- Shin half of a prosthetic knee: carries the linkage, houses an air damper, holds the shin tube.
- Datum: tube axis, level with the knee's top pivot; x rearward, z up, y from the middle.
- Front pivot (-18, -51): two needle bearings, 14 outside, 10 wide, between bars at y ±24.55; 6.7 kN.
- Rear pivot (23, -71): 8 mm pin, rocker 33.9 wide; 11 kN. The rocker drives two 8 mm plungers at y ±22 forward, 35 degrees downward, by 6.35 mm. Its stop screw, on a line 17 mm below the pivot, presses forward and 30 degrees down with 5.8 kN.
- Behind each plunger: a urethane bumper, 10.5 mm across and 20 long, held by an M14 x 1 screw.
- Rear link, 22.9 wide, swings between the front bearings.
- Damper: 26 mm piston, 8 high, top at z -115, stroke 29; 12 mm rod above, 8 mm below. An M28 x 1 plug closes it above; below, a 21.5 mm rod guide is held by the spring's cartridge, M24 x 1, which hangs inside the tube.
- Valve block behind, 32 x 52, from z -108 to -160; 2 mm ports at y ±6, z -115 and -152.5; M3 screws at y ±12, z -125 and -143.
- Tube: 30 mm, top end at z -173.
- Clamp ring, which squeezes the seat onto the tube: 34 mm bore, 16 high, top at z -190.
- Cover: 3.7 mm pegs in both flanks at (14, -115) and (10, -148); an M3 screw right across at (40, -98.5).
- Hall switch for the piston's magnet: 5 mm, 4 deep in the outer flank (negative y) at (0, -117).
- Squatting, the socket lands near (54, -100) with 1.9 kN, on a 3 mm urethane pad glued to this part.
- Sweat, rain; 200 yearly.

Pivots, cylinder and tube seat must line up, so I mill them from one block of 7075-T6 and anodise it. The rear pivot's ears are 13.5 mm thick with 7 mm of metal round the pin: 5.5 kN on each presses the bore with about 60 MPa. A 12 mm recess in the fork's floor takes a hardened anvil for the stop screw, which would dent aluminium.

The bearing seats are reamed in line to 13.96 for a press fit, with a 24 mm slot between them for the link. The cylinder is bored straight into the barrel, which leaves 6 mm at the flanks and 5 at the rear. The sealing bores step down in size behind their threads and start with 30 degree cones, so no O-ring is dragged over a thread.

Below, a sleeve with a 2 mm wall is slit for 37 mm, so it can close on the tube. A 38 mm wide horn at the back takes the squat.

CAD program (FreeCAD, mm):

```python
"""Knee body."""

import math
import FreeCAD as App
import Part
from FreeCAD import Vector

UP, DOWN, FRONT, REAR, OUTER, INNER = Vector(0, 0, 1), Vector(0, 0, -1), Vector(-1, 0, 0), Vector(1, 0, 0), Vector(0, -1, 0), Vector(0, 1, 0)
SIDES = (-1, 1)
PITCH = {2: 0.4, 2.5: 0.45, 3: 0.5, 4: 0.7, 5: 0.8, 6: 1, 8: 1.25, 10: 1.5}  # ISO metric coarse
CONE_LEAN = 30  # of the cones that lead O-rings into their bores
CONE_RUN = 1 / math.tan(math.radians(CONE_LEAN))


def step(point, angle, along, across=0):
    """A place in the side view, so far along a direction and so far to the left of it."""
    c, s = math.cos(math.radians(angle)), math.sin(math.radians(angle))
    return point[0] + along * c - across * s, point[1] + along * s + across * c


def bearing(p, q):
    return math.degrees(math.atan2(q[1] - p[1], q[0] - p[0]))


def space(point, y=0):
    return Vector(point[0], y, point[1])


def heading(angle):
    return space(step((0, 0), angle, 1))


def bore(kind, at, way, d, depth, lead=0, fine=0, drilled=0):
    """A hole: drilled, reamed, tapped, flat-bottomed ("flat") or flat-bottomed and finish-bored ("bored"); or only a lead-in ("sink", or a seal's "cone").

    lead: width of the lead-in: 45 degrees, or CONE_LEAN on a cone
    fine: pitch of a fine thread
    drilled: depth of the pilot, where it isn't the usual one
    """
    at, r = Vector(at), d / 2
    if kind in ("sink", "cone"):
        return Part.makeCone(r + lead, r, depth, at, way)
    pilot, deep = d, depth
    if kind == "tap":
        pitch = fine or PITCH[d]
        pilot, deep = round(math.ceil((d - pitch) * 10 - 0.01) / 10, 1), drilled or depth + 2 * pitch
    elif kind == "ream":
        pilot, deep = round(d - 0.2, 1), drilled or depth + 0.6
    wall = [(r + lead, 0), (r, lead)] if lead else [(r, 0)]
    wall.append((r, depth))
    if deep > depth:
        wall += [(pilot / 2, depth), (pilot / 2, deep)]
    tip = 0 if kind in ("flat", "bored") else pilot / 2 / math.tan(math.radians(59))
    across = way.cross(INNER) if way.x else Vector(1, 0, 0)
    points = [at + across * u + way * v for u, v in [(0, 0), *wall, (0, deep + tip), (0, 0)]]
    return Part.Face(Part.makePolygon(points)).revolve(at, way, 360)


TUBE_D = 30
C = (13, -52)
D = (-18, -51)
E = (23, -71)
CHEEK_Y = 24
SLOT_Y = 12
SHOULDER_Y, FORK_Y = 31, 17.5
EDGE_R, LEAD = 2, 0.4
NEEDLES = (10, 14, 10)  # full-complement HN1010: bore, outside, width; C0 11.1 kN, against 3.3 kN with the rated weight upright over the toe
CUP_PRESS = 0.04
ROCKER_BUSH = (8, 10, 8)
FLUSH_CAP_T = 1.5
SMALL_CAP_D = 11


def both_sides(kind, point, y, d, depth, **more):
    return [bore(kind, space(point, s * y), Vector(0, -s, 0), d, depth, **more) for s in SIDES]


def cup_seats(point, press=CUP_PRESS):
    """The seats of a pivot's two needle bearings, reamed in line."""
    d = NEEDLES[1] - press
    return [bore("ream", space(point, -CHEEK_Y), INNER, d, 2 * CHEEK_Y + 1, LEAD), bore("sink", space(point, CHEEK_Y), OUTER, d, LEAD, LEAD)]


ROCKER_EAR_R = 9.5
BODY_EAR_R = 11
TAIL_WAY = 210
TAIL_ARM = 17
TAIL_R = 7.5
TAIL_TAPER = 40
FORK_FLOOR = 12.5
ANVIL_D = 12
ANVIL_SUNK = 1
TAIL_ROOM, TAIL_ROOM_R = 2, 8.5  # the fork's pocket round the tail, and its corners
PLUNGER_WAY, PLUNGER_Y = 215, 22
PLUNGER_LINE = step(C, PLUNGER_WAY, 0, 1.5)  # the sizes below run from here
PLUNGER_TRAVEL = 6.35  # over the rocker's range
PLUNGER_EXIT, PLUNGER_SHOULDER = ROCKER_EAR_R + PLUNGER_TRAVEL, 18.5  # in an overload the rocker's ears land on the body, round the plungers
STANCE_THREAD = (14, 1)
STANCE_MOUTH = 58
STANCE_TAPPED = 18
CHAMBER_D = STANCE_THREAD[0] - STANCE_THREAD[1]
PLUNGER_D = 8
BOSS_R, NOTCH_Z, SWING_FRONT, SWING_FLOOR, SWING_CORNER, SHOULDER_Z = 15.5, -42, -21, -54, 4.2, -103
BARREL_FRONT, BARREL_REAR, BARREL_Y, BARREL_Z, BARREL_CORNER = -21, 18, 19, -180, 11
NECK_X, NECK_R, FLARE_H, FLARE_LEAN = -2, 21, 10, 14
RING_Z = BARREL_Z - FLARE_H
SLEEVE_R, SLEEVE_Z, SLEEVE_CONE, SLIT, TUBE_STOP = 17, -213, 1.4, 2, -173
SLIT_TOP = TUBE_STOP - 3  # the slit runs up through the back of the neck, so that the sleeve can close on the tube
BODY_FRONT = [(*step(PLUNGER_LINE, PLUNGER_WAY, 43.5, -5.5), 3), (-22, SHOULDER_Z + 2.5, 2.5)]
BODY_BACK = (BARREL_REAR + 4, SHOULDER_Z + 2.5, 2.5)
BODY_SIDE = [*BODY_FRONT, BODY_BACK, (*E, BODY_EAR_R), (*step(PLUNGER_LINE, PLUNGER_WAY, PLUNGER_EXIT - 4.5, 4.5), -4.5),
             (*step(PLUNGER_LINE, PLUNGER_WAY, PLUNGER_EXIT + 2.5, -6), 2.5)]
TOWER_SIDE = [(*D, BOSS_R), BODY_FRONT[0], (-8, -70, 3)]
HORN_NOSE, HORN_LEAN, HORN_PAD = (52, SHOULDER_Z), 15, (2 * BARREL_Y - 2, 6, 3)  # its face lies as the socket does there; pad: width, height, thickness
HORN_TOP, HORN_ROOT, HORN_FILLET = step(HORN_NOSE, 90 + HORN_LEAN, HORN_PAD[1]), 9, 8
BACK_WAY = bearing(BODY_BACK, E) - math.degrees(math.asin((BODY_EAR_R - BODY_BACK[2]) / math.dist(BODY_BACK[:2], E)))
HORN_SIDE = [(BARREL_REAR, SHOULDER_Z), HORN_NOSE, HORN_TOP, (*step(BODY_BACK, BACK_WAY, HORN_ROOT, -BODY_BACK[2]), HORN_FILLET), step(BODY_BACK, BACK_WAY, HORN_ROOT + 12, -BODY_BACK[2])]
HORN_SCREW = (40, -98.5)  # the cover's upper screw passes through it
SHIELD = [(-16, -200), (26, -200), (26, -101), (-1, -91, 8), (-16, -103)]  # corner facet: along it from its middle, height
CYLINDER_D, CYLINDER_FLOOR, LIP_T = 26, -154, 2
PLUG_TOP = -101
PLUG_THREAD = (28, 1)
PLUG_SEAT = -109
PLUG_D, CYLINDER_TOP, CYLINDER_LEAD = 26.5, -116.5, 0.2  # each O-ring passes threads and ports unsqueezed, and meets its bore on a cone
GUIDE_D = 21.5
GUIDE_MOUTH = -162
GUIDE_LEAD = 0.65
CARTRIDGE_THREAD = (24, 1)
GUIDE_TOP = CYLINDER_FLOOR - LIP_T
PORT_D, PORT_Y, PORT_Z = 2, 6, (-115, -152.5)
BLOCK_SCREWS = [(s * 12, z) for s in SIDES for z in (-125, -143)]
COVER_PEGS, PEG_D, PEG_L = [(14, -115), (10, -148)], 4, 3.5
HALL_AT, HALL_D, HALL_L = (0, -117), 5, 4
SIDE_HOLE, VENT_Z = (14.5, -87.5), -93
BODY_TOP = D[1] + BOSS_R
BODY_HOLES = [
    *cup_seats(D),
    bore("ream", space(E, -SHOULDER_Y), INNER, ROCKER_BUSH[0], 2 * SHOULDER_Y + 1),
    *both_sides("flat", E, SHOULDER_Y, SMALL_CAP_D + 0.5, FLUSH_CAP_T),
    *both_sides("drill", SIDE_HOLE, SHOULDER_Y, 3, 3),
    bore("drill", space(HORN_SCREW, -BARREL_Y), INNER, 3.4, 2 * BARREL_Y + 1),
    bore("flat", space(step(E, TAIL_WAY, FORK_FLOOR, TAIL_ARM)), heading(TAIL_WAY), ANVIL_D + 0.1, ANVIL_SUNK),
    bore("drill", (-27, 0, VENT_Z), REAR, 3, 14),
    *(h for p in COVER_PEGS for h in both_sides("drill", p, BARREL_Y, PEG_D, PEG_L + 0.5)),
    bore("flat", space(HALL_AT, -BARREL_Y), INNER, HALL_D + 0.1, HALL_L),
    bore("bored", (0, 0, BODY_TOP), DOWN, CYLINDER_D, BODY_TOP - CYLINDER_FLOOR),
    bore("bored", (0, 0, BODY_TOP), DOWN, PLUG_D, BODY_TOP - CYLINDER_TOP),
    *(bore("cone", (0, 0, z), DOWN, d, CYLINDER_LEAD * CONE_RUN, CYLINDER_LEAD) for z, d in ((PLUG_SEAT, PLUG_D), (CYLINDER_TOP, CYLINDER_D))),
    bore("flat", (0, 0, BODY_TOP), DOWN, PLUG_THREAD[0] - PLUG_THREAD[1], BODY_TOP - PLUG_SEAT),
    bore("flat", (0, 0, BODY_TOP), DOWN, PLUG_THREAD[0] + 0.5, BODY_TOP - PLUG_TOP),
    bore("flat", (0, 0, BODY_TOP), DOWN, 32, BODY_TOP + 47),
    bore("flat", (10.5, 0, BODY_TOP), DOWN, 12, BODY_TOP + 83.5),  # blunts the edge where the fork's floor meets the bore
    bore("bored", (0, 0, SLEEVE_Z), UP, GUIDE_D, GUIDE_TOP - SLEEVE_Z),
    bore("flat", (0, 0, SLEEVE_Z), UP, CARTRIDGE_THREAD[0] - CARTRIDGE_THREAD[1], GUIDE_MOUTH - SLEEVE_Z),
    bore("cone", (0, 0, GUIDE_MOUTH), UP, GUIDE_D, GUIDE_LEAD * CONE_RUN, GUIDE_LEAD),
    bore("bored", (0, 0, SLEEVE_Z), UP, TUBE_D + 0.05, TUBE_STOP - SLEEVE_Z, 0.3),
    bore("flat", (0, 0, GUIDE_TOP), UP, 16, LIP_T + 1),
    *(bore("drill", (BARREL_REAR, s * PORT_Y, z), FRONT, PORT_D, 8.5) for s in SIDES for z in PORT_Z),
    *(bore("tap", (BARREL_REAR, y, z), FRONT, 3, 6.5) for y, z in BLOCK_SCREWS),
    *(h for s in SIDES for mouth in [space(step(PLUNGER_LINE, PLUNGER_WAY, STANCE_MOUTH), s * PLUNGER_Y)] for h in (
        bore("ream", mouth, heading(PLUNGER_WAY - 180), PLUNGER_D, STANCE_MOUTH - PLUNGER_EXIT + 1),
        bore("flat", mouth, heading(PLUNGER_WAY - 180), STANCE_THREAD[0] + 0.5, 10),
        bore("flat", mouth, heading(PLUNGER_WAY - 180), CHAMBER_D, STANCE_MOUTH - PLUNGER_SHOULDER))),
]
BODY_THREADS = [  # tapped in the bores above
    bore("tap", (0, 0, PLUG_TOP), DOWN, PLUG_THREAD[0], 6.3, fine=PLUG_THREAD[1], drilled=6.3),
    bore("tap", (0, 0, TUBE_STOP), UP, CARTRIDGE_THREAD[0], 9.5, fine=CARTRIDGE_THREAD[1], drilled=9.5),
    *(bore("tap", space(step(PLUNGER_LINE, PLUNGER_WAY, STANCE_MOUTH), s * PLUNGER_Y), heading(PLUNGER_WAY - 180), STANCE_THREAD[0], STANCE_TAPPED, fine=STANCE_THREAD[1], drilled=STANCE_TAPPED) for s in SIDES),
]


def outline(corners, origin=Vector(0, 0, 0), u=Vector(1, 0, 0), v=Vector(0, 0, 1)):
    """A face through corners (u, v) or (u, v, radius); in the side view, unless told otherwise."""
    points, bends, edges = [origin + u * c[0] + v * c[1] for c in corners], [], []
    for k, corner in enumerate(corners):
        p, r = points[k], corner[2] if len(corner) > 2 else 0
        back, on = (points[k - 1] - p).normalize(), (points[(k + 1) % len(points)] - p).normalize()
        half = back.getAngle(on) / 2
        middle = p + (back + on).normalize() * (r / math.sin(half) - r)
        bends.append((p + back * (r / math.tan(half)), middle, p + on * (r / math.tan(half)), r))
    for k, (start, middle, end, r) in enumerate(bends):
        edges.append(Part.makeLine(bends[k - 1][2], start))
        if r:
            edges.append(Part.Arc(start, middle, end).toShape())
    return Part.Face(Part.Wire(edges))


def belt(wheels):
    """A face in the side view whose edge runs anticlockwise round circles (u, v, radius); a negative radius is a hollow."""
    runs = [bearing(p, q) - math.degrees(math.asin((q[2] - p[2]) / math.dist(p[:2], q[:2]))) for p, q in zip(wheels, wheels[1:] + wheels[:1])]
    edges = []
    for k, p in enumerate(wheels):
        q, come = wheels[(k + 1) % len(wheels)], runs[k - 1]
        turn = (runs[k] - come) % 360 if p[2] > 0 else -((come - runs[k]) % 360)
        edges.append(Part.Arc(*(space(step(p, come + turn * t, 0, -p[2])) for t in (0, 0.5, 1))).toShape())
        edges.append(Part.makeLine(space(step(p, runs[k], 0, -p[2])), space(step(q, runs[k], 0, -q[2]))))
    return Part.Face(Part.Wire(edges))


def slab(face, y):
    """An outline drawn in the side view, extruded so far to both sides."""
    return face.translated(Vector(0, -y, 0)).extrude(Vector(0, 2 * y, 0))


def tail_corners(half_width, room=0, corner=0):
    """The tail as its screw sees it: across the leg, and toward pivot E."""
    taper = math.radians(TAIL_TAPER)
    point = TAIL_ARM + (TAIL_R + room) / math.sin(taper)
    flank = half_width / math.tan(taper) - point
    return [(half_width, 50), (-half_width, 50), (-half_width, flank, corner), (0, -point, TAIL_R + room), (half_width, flank, corner)]


def shield_cut(s):
    """What a facet takes off a front corner of the body."""
    middle = Vector(BARREL_FRONT + BARREL_CORNER / 2, s * (BARREL_Y - BARREL_CORNER / 2), 0)
    return outline(SHIELD, middle, Vector(1, s, 0).normalize(), UP).extrude(Vector(-1, s, 0).normalize() * 30)


flare_r = NECK_R + FLARE_H * math.tan(math.radians(FLARE_LEAN))
cone_h = SLEEVE_CONE / math.tan(math.radians(30))
tower = slab(belt(TOWER_SIDE), CHEEK_Y)

body = slab(belt(BODY_SIDE), SHOULDER_Y)
body = body.makeFillet(EDGE_R, [e for e in body.Edges if abs(e.CenterOfMass.y) > SHOULDER_Y - 0.01])
body = body.fuse(tower).removeSplitter()
body = body.fuse(slab(outline(HORN_SIDE), BARREL_Y)).removeSplitter()
barrel = Part.makeBox(BARREL_REAR - BARREL_FRONT, 2 * BARREL_Y, -95 - BARREL_Z, Vector(BARREL_FRONT, -BARREL_Y, BARREL_Z))
body = body.fuse(barrel).removeSplitter()
for s in SIDES:
    body = body.cut(shield_cut(s)).removeSplitter()

flare = Part.makeCone(flare_r, NECK_R, FLARE_H, Vector(NECK_X, 0, RING_Z))
body = body.fuse(flare).removeSplitter()
sleeve = Part.makeCone(SLEEVE_R - SLEEVE_CONE, SLEEVE_R, cone_h, Vector(0, 0, SLEEVE_Z))
sleeve = sleeve.fuse(Part.makeCylinder(SLEEVE_R, RING_Z - SLEEVE_Z - cone_h, Vector(0, 0, SLEEVE_Z + cone_h)))
body = body.fuse(sleeve).removeSplitter()

# way for the links
notch = Part.makeBox(100, 2 * SLOT_Y, 20, Vector(-50, -SLOT_Y, NOTCH_Z))
body = body.cut(notch).removeSplitter()

# room for the rear link's front as it swings
swing = outline([(x, y, SWING_CORNER) for x, y in ((SWING_FRONT, -SLOT_Y), (SWING_CORNER, -SLOT_Y), (SWING_CORNER, SLOT_Y), (SWING_FRONT, SLOT_Y))],
                Vector(0, 0, SWING_FLOOR), Vector(1, 0, 0), Vector(0, 1, 0))
body = body.cut(swing.extrude(Vector(0, 0, 20))).removeSplitter()

# fork for the rocker
fork = outline(tail_corners(FORK_Y, TAIL_ROOM, TAIL_ROOM_R), space(step(E, TAIL_WAY, FORK_FLOOR)), INNER, heading(TAIL_WAY - 90))
body = body.cut(fork.extrude(heading(TAIL_WAY - 180) * 40)).removeSplitter()

# slit of the tube clamp
left, right = Vector(0, -SLIT / 2, SLIT_TOP - SLIT / 2), Vector(0, SLIT / 2, SLIT_TOP - SLIT / 2)
slit_sides = Part.makePolygon([left, Vector(0, -SLIT / 2, SLEEVE_Z), Vector(0, SLIT / 2, SLEEVE_Z), right])
slit_end = Part.Arc(right, Vector(0, 0, SLIT_TOP), left).toShape()
slit = Part.Face(Part.Wire([*slit_sides.Edges, slit_end])).extrude(Vector(30, 0, 0))
body = body.cut(slit).removeSplitter()

body = body.cut(BODY_HOLES).removeSplitter()
body = body.cut(BODY_THREADS).removeSplitter()

result = body
Part.show(result)
```
